- Rear cover for the lower part of a robot's mast; it also carries two cameras that look left and right at low shelves.
- Datum: the rails' centre plane, y = 0, with y back; x = 0 midway between them; heights from the floor.
- Rails: 15 x 40 mm with 7 mm corner radii; inner faces 66.9 mm apart at height 465 and 53.9 mm at 742, where an open window begins.
- Front cover: ends at y = -3. Its screw bosses end at y = 4, x = 0, heights 490, 630 and 724.
- Inside the mast: a grommet in each rail's inner face, 21 mm wide about y = 0 and 2 mm proud, from height 652 to 715; and a camera on the front cover, whose plug reaches back to y = 13 at height 566.
- Cameras: 16 g each, 38 mm square boards with holes on 28 mm, centred at y = 41, height 520. Their backs are 8.4 mm from x = 0, with plugs 4.4 mm deep behind them. Leads come from inside the mast.
- A hood, 43 mm high inside, closes over them and is held at y = 62, heights 513 and 527.
- In full view of shoppers, indoors. 30 a year.

Cover and camera mount are one piece, so the cameras need no bracket of their own. Sintered PA12 forms the fin, bosses and tapered shell together; it is then painted white.

The 2.5 mm wall lies at y = 18, just inside the rails' depth, and bears on their rounded edges. Near the window it slopes forward and closes the top.

Three bosses meet the front cover's. Deep counterbores leave 3 mm under each screw head, so short screws reach.

The fin is 3 mm thick and 36 mm high, which fits the 43 mm hood. On each side four bosses hold a board 8.4 mm from the centre. That leaves 2.5 mm between plug and fin.

A 24 x 12 mm opening at the fin's root passes the camera plugs from the mast. Two bosses at the fin's end take the hood's screws.

The model, in FreeCAD:

```python
"""Lower back."""

import math
import FreeCAD as App
import Part
from FreeCAD import Vector

BACK = Vector(0, 1, 0)
LEFT = Vector(1, 0, 0)
SIDES = (1, -1)
PILOT = {2.2: 1.75, 2.9: 2.3}  # for thread-forming screws in PA12


def grid(x, y):
    """The four corners x and y off the middle."""
    return [(i * x, j * y) for i in SIDES for j in SIDES]


BOARD_T = 1.6
RAIL_W = 15
RAIL_D = 40
RAIL_R = 7
RAIL_LEAN = 1.35
RAIL_FOOT_X, RAIL_FOOT_Z, RAIL_L = 49, 124, 1110
BOOT_TOP = 465  # a joint across the mast's face
PANEL_Y, PANEL_T, PANEL_SPLIT = 18, 2.5, -3
WINDOW_LOW = 742
LOWER_SCREWS = (490, 630, 724)
PANEL_BOSS_Y = 4
CAMERA_HOLES = grid(14, 14)
LOW_CAMERA_X, LOW_CAMERA_Y, LOW_CAMERA_Z = 10, 41, 520  # a pair behind the mast that looks at the low shelves
FIN_T = 3
FIN_H = 36
FIN_END = 62
HOOD_SCREWS = (-7, 7)


def rail_x(z):
    """The middle of a mast rail at that height."""
    return RAIL_FOOT_X - (z - RAIL_FOOT_Z) * math.tan(math.radians(RAIL_LEAN))


def rail_gap(z):
    """Half the room between the rails at that height."""
    return rail_x(z) - RAIL_W / 2 / math.cos(math.radians(RAIL_LEAN))


RAIL_PLACES = [
    App.Placement(Vector(0, 0, 0), App.Rotation(Vector(0, 0, 1), turn))
    * App.Placement(Vector(RAIL_FOOT_X, 0, RAIL_FOOT_Z), App.Rotation(Vector(0, 1, 0), -RAIL_LEAN))
    for turn in (0, 180)
]


def between_rails(low, high, depth, less=0):
    """The wedge between the rails' inner faces, from height low to high, and depth to the front and back."""
    a, b = rail_gap(low) - less, rail_gap(high) - less
    corners = [(-a, low), (a, low), (b, high), (-b, high), (-a, low)]
    wedge = Part.Face(Part.makePolygon([Vector(x, -depth, z) for x, z in corners]))
    return wedge.extrude(Vector(0, 2 * depth, 0))


def rail_room():
    """The two rails as solid bars, which the covers close round."""
    bar = Part.makeBox(RAIL_W, RAIL_D, RAIL_L, Vector(-RAIL_W / 2, -RAIL_D / 2, 0))
    bar = bar.makeFillet(RAIL_R, [e for e in bar.Edges if abs(e.Length - RAIL_L) < 0.01])
    return Part.makeCompound([bar.transformed(place.toMatrix()) for place in RAIL_PLACES])


def panel_outline(low, high, inset):
    """A panel pair seen from the side: closed toward the window, where its back slopes away, and open at its other end."""
    edge, far = high - inset, low - bool(inset)
    y = PANEL_Y - inset
    corners = [(-y, far), (y, far), (y, edge - 11), (PANEL_SPLIT, edge), (-y, edge), (-y, far)]
    outline = Part.Face(Part.makePolygon([Vector(-60, v, z) for v, z in corners]))
    body = outline.extrude(Vector(120, 0, 0))
    if not inset:
        rounded = []
        for e in body.Edges:
            c = e.CenterOfMass
            if abs(c.x) < 0.01 and abs(abs(c.y) - y) < 0.01 and c.z > far + 1:
                rounded.append(e)
        body = body.makeFillet(2, rounded)
    return body


def panel_shell(low, high):
    """Front and rear panel between two heights, as one hollow body that bears on the rails' round edges."""
    room = panel_outline(low, high, PANEL_T).common(between_rails(low - 2, high + 2, PANEL_Y, PANEL_T))
    length = high - low - 2
    room = room.fuse(Part.makeBox(120, 22, length, Vector(-60, -11, (low + high) / 2 - 10 - length / 2)))
    shell = panel_outline(low, high, 0).common(between_rails(low, high, PANEL_Y + 1, -RAIL_W / 2))
    return shell.cut(room).cut(rail_room()).removeSplitter()


def rear_panel(low, high, screws):
    rear = Part.makeBox(120, 40, high - low + 2, Vector(-60, PANEL_SPLIT + 0.2, low - 1))
    panel = panel_shell(low, high).common(rear)
    panel = panel.fuse([
        Part.makeCylinder(4.5, PANEL_Y - PANEL_BOSS_Y - 1, Vector(0, PANEL_BOSS_Y, z), BACK) for z in screws
    ]).removeSplitter()
    for z in screws:
        panel = panel.cut(Part.makeCylinder(1.6, PANEL_Y - PANEL_BOSS_Y, Vector(0, PANEL_BOSS_Y, z), BACK))
        panel = panel.cut(Part.makeCylinder(3, PANEL_Y - PANEL_BOSS_Y - 3, Vector(0, PANEL_BOSS_Y + 3, z), BACK))
    return panel


boss = LOW_CAMERA_X - BOARD_T
panel = rear_panel(BOOT_TOP, WINDOW_LOW, LOWER_SCREWS)

# the way for the low cameras' plugs, and the fin that carries them
panel = panel.cut(Part.makeBox(24, PANEL_T, 12, Vector(-12, PANEL_Y - PANEL_T, LOW_CAMERA_Z - 6)))
fin = Part.makeBox(FIN_T, FIN_END - PANEL_Y, FIN_H, Vector(-FIN_T / 2, PANEL_Y, LOW_CAMERA_Z - FIN_H / 2))
panel = panel.fuse(fin).removeSplitter()

bosses, holes = [], []
for y, z in CAMERA_HOLES:
    y, z = LOW_CAMERA_Y + y, LOW_CAMERA_Z + z
    bosses.append(Part.makeCylinder(2.6, 2 * boss, Vector(-boss, y, z), LEFT))
    for side in SIDES:
        holes.append(Part.makeCylinder(PILOT[2.2] / 2, 7, Vector(side * boss, y, z), Vector(-side, 0, 0)))
for z in HOOD_SCREWS:
    z = LOW_CAMERA_Z + z
    bosses.append(Part.makeCylinder(3.2, 11, Vector(0, FIN_END - 11, z), BACK))
    holes.append(Part.makeCylinder(PILOT[2.9] / 2, 8.5, Vector(0, FIN_END - 8.5, z), BACK))
panel = panel.fuse(bosses).removeSplitter().cut(holes)

result = panel.removeSplitter()
Part.show(result)
```
